An engraver's carriage needs its left and rear sides covered, by a piece that can be fitted with the guide shafts in place. Datum: the front 16 mm shaft, which crosses the carriage; a second lies 114 mm behind, and an 11.1 mm screw 27 mm behind. The carriage's left face is 34 mm from its middle and has M4 threads at 1 mm forward and 18 up, 100 back and 9 down, and 49 and 105 back, both 63 up. Beside the tool slide, its works reach from 22 mm forward, where a switch stands 14 to 32 mm left of the middle, to 129 mm back. Another cover closes the right side, from 34 mm right of the middle, and the top, from 91.5 mm up. At the rear, 4.5 mm right of the middle and 75 mm up, a cable bush snaps into a 12.7 mm hole with flats 11.4 mm apart. A fixed wall passes 146 mm back, and a 7 mm cable must rise before it. Under the carriage a tray joins the shafts' ends: its floor is 20.5 mm below the shafts, its front lip, 3.5 to 5 mm forward, ends 15 mm below them, and its rear lip, 142.5 mm back, ends 10 mm above them. The cable's clips on the rear lip reach forward to 133.1 mm back. The shafts run in 24 mm bushes that end flush with the carriage's left face. Rubber end stops on the shafts, also 24 mm across, strike the left side with 95 N. 300 a year.

Two walls at a right angle make one folded piece of 1.5 mm steel, powder coated. The shafts stay in place because three slots run out through its lower edge: 18 mm wide for the shafts and 14 mm for the screw. The cover drops over them from above. The front slot also lets the tray's front lip pass, and the lower edge clears the tray's floor by 2 mm.

The left wall lies flat on the carriage, held by four M4 screws through 4.5 mm holes. When an end stop strikes round a shaft, the bush behind the sheet, pressed into the carriage, takes the blow and the sheet isn't bent.

The rear wall's outer face stands 132 mm back. That clears the works, passes the cable's clips by 1.1 mm and leaves 14 mm for the rising cable, or 10.5 mm beside the tray's rear lip. The bush's flats stop it from turning as the cable swings.

A 9 mm flange stiffens the front edge, and clears the switch behind it by 0.5 mm. The top ends 0.5 mm under the other cover, so paint and bending errors don't make the two pieces bind.

The part in build123d (millimetres):

```python
"""Housing side.

x = 0 is the carriage's middle, with the left at -x; y runs to the back and z up.
The front shaft, the brief's datum, lies at y = 355, z = 215."""

from build123d import *

THIN = 1.5
SEAM = 0.5  # gap at the corners of folded boxes
SHAFT_D = 16  # hardened shafting, h6
SCREW_BORE = 13
X_Z, X_SHAFT_YS, X_SCREW_Y = 215, (355, 469), 382
CAR_W = 71
CAR_YS, CAR_LOW, CAR_TOP, CAR_FLANGE = (331, 487), 196.5, 308, (9, 294)
MOTOR_PLATE_Z = 274
MOTOR_PLATE_T = 8
CAR_SCREWS = [(354, 233), (455, 206), (404, MOTOR_PLATE_Z + MOTOR_PLATE_T / 2), (460, MOTOR_PLATE_Z + MOTOR_PLATE_T / 2)]
GRIP_AT, GRIP_HOLE, GRIP_FLATS = (4.5, 290), 12.7, 11.4  # the carriage cable's strain relief bush
CLEAR = {2: 2.4, 2.5: 2.9, 3: 3.4, 4: 4.5, 5: 5.5, 6: 6.6}
X, Y, Z = Vector(1, 0, 0), Vector(0, 1, 0), Vector(0, 0, 1)
CUT = Mode.SUBTRACT


def at(x, y, z, way=Z, along=None):
    """A place whose z axis points along way."""
    return Plane((x, y, z), x_dir=along, z_dir=way).location


def block(x0, x1, y0, y1, z0, z1, mode=Mode.ADD):
    with Locations(((x0 + x1) / 2, (y0 + y1) / 2, (z0 + z1) / 2)):
        Box(abs(x1 - x0), abs(y1 - y0), abs(z1 - z0), mode=mode)


def outline(points):
    """A sketch through corners (u, v), or (u, v, radius) where one is rounded."""
    with BuildSketch(mode=Mode.PRIVATE) as sketch:
        with BuildLine():
            Polyline(*[p[:2] for p in points], close=True)
        make_face()
        for u, v, radius in (p for p in points if len(p) == 3):
            fillet(sketch.vertices().sort_by_distance((u, v, 0))[0], radius)
    return sketch.sketch


def prism(way, sketch, start, end, mode=Mode.ADD):
    """Extrudes a sketch in (y, z), (x, z) or (x, y) along X, Y or Z."""
    plane = Plane.YZ if way == X else Plane.XZ if way == Y else Plane.XY
    extrude(Pos(way * start) * plane.location * sketch, amount=end - start, dir=way, mode=mode)


def folded(points, thickness):
    """The section of a folded sheet, which lies to the left of the points."""
    corners = [Vector(p) for p in points]
    sides = [Z.cross(b - a).normalized() for a, b in zip(corners, corners[1:])]
    inside = [c + (a + b) * thickness / (1 + a.dot(b)) for c, a, b in zip(corners, sides[:1] + sides, sides + sides[-1:])]
    radii = [thickness * (2 if a.cross(b).Z > 0 else 1) for a, b in zip(sides, sides[1:])]
    skin = lambda chain, bends: [(chain[0].X, chain[0].Y), *[(p.X, p.Y, radius) for p, radius in zip(chain[1:], bends)], (chain[-1].X, chain[-1].Y)]
    return outline(skin(corners, radii) + skin(inside, [3 * thickness - radius for radius in radii])[::-1])


def slot(u, v, length, width, turn=0):
    with BuildSketch(mode=Mode.PRIVATE) as sketch:
        with Locations((u, v)):
            SlotOverall(length, width, rotation=turn)
    return sketch.sketch


def drill(places, d, depth, sink=0):
    """Holes from each place into the work; sink: the diameter of a 90 degree countersink or lead-in."""
    with Locations(*places):
        Cylinder(d / 2, depth, align=(Align.CENTER, Align.CENTER, Align.MAX), mode=CUT)
        if sink:
            Cone(d / 2, sink / 2, (sink - d) / 2, align=(Align.CENTER, Align.CENTER, Align.MAX), mode=CUT)


def housing_wall(side, top):
    """A side wall, with its front flange, which stops short of the wall's top, and the slots by which it drops over shafts and screw."""
    t, x, (front, back), (flange, flange_top) = THIN, side * CAR_W / 2, CAR_YS, CAR_FLANGE
    block(x, x - side * 2 * t, front, front + 2 * t, CAR_LOW, top, CUT)
    block(x, x - side * t, front + 2 * t, back, CAR_LOW, top)
    prism(Z, folded([(x - side * flange, front), (x, front), (x, front + flange)][::side], t), CAR_LOW, flange_top)
    for y, d in ((X_SHAFT_YS[0], SHAFT_D + 2), (X_SHAFT_YS[1], SHAFT_D + 2), (X_SCREW_Y, SCREW_BORE + 1)):
        prism(X, slot(y, X_Z + d / 2 - 30, 60, d, 90), x - t, x + t, CUT)
    drill([at(x, y, z, X * side) for y, z in CAR_SCREWS], CLEAR[4], t)


t, half, (front, back), top = THIN, CAR_W / 2, CAR_YS, CAR_TOP - THIN - SEAM
with BuildSketch() as hole:
    with Locations(GRIP_AT):
        Circle(GRIP_HOLE / 2)
        Rectangle(GRIP_HOLE + 1, GRIP_FLATS, mode=Mode.INTERSECT)
with BuildPart() as side:
    block(-half, t - half, front, back, CAR_LOW, top)
    housing_wall(-1, top)
    block(-half, 0, back - 2 * t, back, CAR_LOW, top, CUT)
    prism(Z, folded([(half - t - 2 * SEAM, back), (-half, back), (-half, back - 3 * t)], t), CAR_LOW, top)
    prism(Y, hole.sketch, back - t, back, CUT)

result = side.part
```
